- Fixed shaft on which a camera gimbal pans; its top is also the lower half of a quick-release coupling.
- Datum: top face, depths downward.
- Coupling above: two 3 mm dowels at ±16 mm; a contact plug 24 x 8 x 6 mm in the middle, and under it a room of 23 x 5 x 2 mm for its tails and the flat cable.
- A lock ring with a 46.2 mm bore surrounds the top. Its wave spring, 46 x 42 mm, pushes up at depth 10 with 150 N.
- A sprung 6 mm button works radially at depth 4.5, nearly square to the dowels' line. A 2 mm pin at radius 18.5 hangs below the head as a pan stop.
- Two bearings, 10 x 19 x 5, start at 11.3 and 23.8; the motor's rotor hub, 10.02 mm bore, from 28.8 to 32.7, through which the nut clamps them; M10 x 0.75 nut at 32.7 to 35.2; ring magnet, 8 mm bore, at 35.7; cable spool, 8.1 mm bore, from 42.2 to 46.4.
- A flat cable runs from plug to spool.
- Load: 88 N down, 3.5 N m of bending.
- 150 a year.

Everything here shares one axis, so head, journal and thread are turned in one chucking. A 6 mm bore carries the flat cable and leaves only about 1.5 mm of wall under the fine thread, so I choose 7075-T6. Bending is light: 3,500 / 85 mm³ = 41 MPa.

The head is 46 mm across and 10 mm thick, to slip into the lock ring and rest on its spring. A pocket takes the contact plug, with a narrower step below for its tails.

The button's bore stops 7 mm from the axis, which keeps over 2 mm of metal to the pocket. The hole for the 2 mm pin rises from below into that bore, so the same pin that serves as pan stop also keeps the button in.

The bearing journal is 10.01 mm for a light press fit. Below the thread the shaft drops to 7.9 mm for magnet and spool. A 3 mm slot near its end lets the cable out into the spool.

The part in FreeCAD (millimetres):

```python
"""Pan shaft, drawn upside down: z runs down the shaft from a point 17 mm below the top face, so depth = z + 17."""

import math
import FreeCAD as App
import Part
from FreeCAD import Vector

SIDES = (-1, 1)
LEAD_IN, SEAT_LEAD = 0.5, 0.3
PIN_PRESS = 0.02  # holes for pressed pins are reamed so much under size
BELLY_Z = 302
CLAMP_RISE = 11
RAIL_Z = BELLY_Z - CLAMP_RISE
ISOLATOR_PLATE = 3
DAMPER_HEIGHT = 11
CARRIER_Z = RAIL_Z - CLAMP_RISE - ISOLATOR_PLATE
SPIDER_Z = CARRIER_Z - DAMPER_HEIGHT - ISOLATOR_PLATE
COUPLING_HEIGHT = 13
COUPLING_Z = SPIDER_Z - COUPLING_HEIGHT
HEAD_D, HEAD_HEIGHT, HEAD_LIFT = 46, 10, 7
CONTACT_SIZE = (24, 8, 6)
CONTACT_TAILS = (23, 5, 2)
DOWEL_X = 16
DOWEL_DEPTH = 4.5
BUTTON_ANGLE = 260
BUTTON_Z = 245.5
BUTTON_D = 6
SPRING_SEAT = 7
DRAG_PIN_RADIUS = 18.5
BEARING_BORE = 10
BEARING_WIDTH = 5
BEARING_LIP = 0.8
BEARING_GAP = 1
BEARING_JOURNAL = BEARING_BORE + 0.01
BEARING_END = BEARING_LIP + 2 * BEARING_WIDTH + BEARING_GAP
SHAFT_BORE = 6
SHAFT_SHOULDER_D = 12.5
NUT_Z = 15.7
NUT_HEIGHT = 2.5
MAGNET = (13, 8, 2)
MAGNET_Z = NUT_Z + NUT_HEIGHT + LEAD_IN
SHAFT_END = MAGNET_Z + MAGNET[2]
PAN_Z = COUPLING_Z - HEAD_HEIGHT - HEAD_LIFT
PAN_RISE = 6.5
SPOOL_Z = 25.2
SPOOL_HEIGHT = 5.1
SPOOL_HUB_D = 11
SPOOL_WALL = 0.9
SPOOL_SLOT = 3


def half_section(*corners):
    """Half section of a round piece from (diameter, z) corners; a third value chamfers that corner."""
    points, outline = [Vector(c[0] / 2, 0, c[1]) for c in corners], []
    for k, corner in enumerate(corners):
        beside = (points[k - 1], points[(k + 1) % len(points)])
        outline += [points[k] + (p - points[k]).normalize() * corner[2] for p in beside] if len(corner) == 3 else [points[k]]
    return Part.Face(Part.makePolygon(outline + [outline[0]]))


def polar(radius, angle, z=0):
    return Vector(radius * math.cos(math.radians(angle)), radius * math.sin(math.radians(angle)), z)


def rounded_pocket(length, width, height, radius, z):
    """Block centred on the z axis, standing on z, with rounded upright edges."""
    block = Part.makeBox(length, width, height, Vector(-length / 2, -width / 2, z))
    return block.makeFillet(radius, [e for e in block.Edges if e.BoundBox.ZLength > height / 2])


def journal(start, rise=0, end=SHAFT_END):
    """Corners of a gimbal shaft from its bearing shoulder to the tip: 6800 seats, M10 x 0.75, magnet seat."""
    return [(SHAFT_SHOULDER_D, start), (SHAFT_SHOULDER_D, BEARING_LIP - rise), (BEARING_JOURNAL, BEARING_LIP - rise), (BEARING_JOURNAL, BEARING_END), (BEARING_BORE, BEARING_END + LEAD_IN),
            (BEARING_BORE, MAGNET_Z, 0.4), (MAGNET[1] - 0.1, MAGNET_Z), (MAGNET[1] - 0.1, end, 0.2), (SHAFT_BORE, end)]


top, button, end = -HEAD_LIFT - HEAD_HEIGHT, PAN_Z - BUTTON_Z, SPOOL_Z + SPOOL_HEIGHT - SPOOL_WALL
profile = half_section((SHAFT_BORE, top), (HEAD_D, top, LEAD_IN), (HEAD_D, -HEAD_LIFT, SEAT_LEAD), *journal(-HEAD_LIFT, PAN_RISE, end))
shaft = profile.revolve(Vector(0, 0, 0), Vector(0, 0, 1), 360)
shaft = shaft.cut(rounded_pocket(CONTACT_SIZE[0] + 0.2, CONTACT_SIZE[1] + 0.2, CONTACT_SIZE[2], 2.1, top))
# room for the contacts' tails and the flat cable
shaft = shaft.cut(rounded_pocket(*CONTACT_TAILS, 2.1, top + CONTACT_SIZE[2]))
# the flat cable leaves into its spool
shaft = shaft.cut(Part.makeBox(SPOOL_HUB_D, SPOOL_SLOT, SPOOL_HEIGHT, Vector(0, -SPOOL_SLOT / 2, SPOOL_Z)))
for side in SIDES:
    shaft = shaft.cut(Part.makeCylinder((3 - PIN_PRESS) / 2, DOWEL_DEPTH, Vector(DOWEL_X * side, 0, top)))
# the button's hole runs from the spring seat out through the rim
shaft = shaft.cut(Part.makeCylinder(BUTTON_D / 2, HEAD_D / 2, polar(SPRING_SEAT, -BUTTON_ANGLE, button), polar(1, -BUTTON_ANGLE)))
shaft = shaft.cut(Part.makeCylinder((2 - PIN_PRESS) / 2, -HEAD_LIFT - button, polar(DRAG_PIN_RADIUS, -BUTTON_ANGLE, button)))

result = shaft
Part.show(result)
```
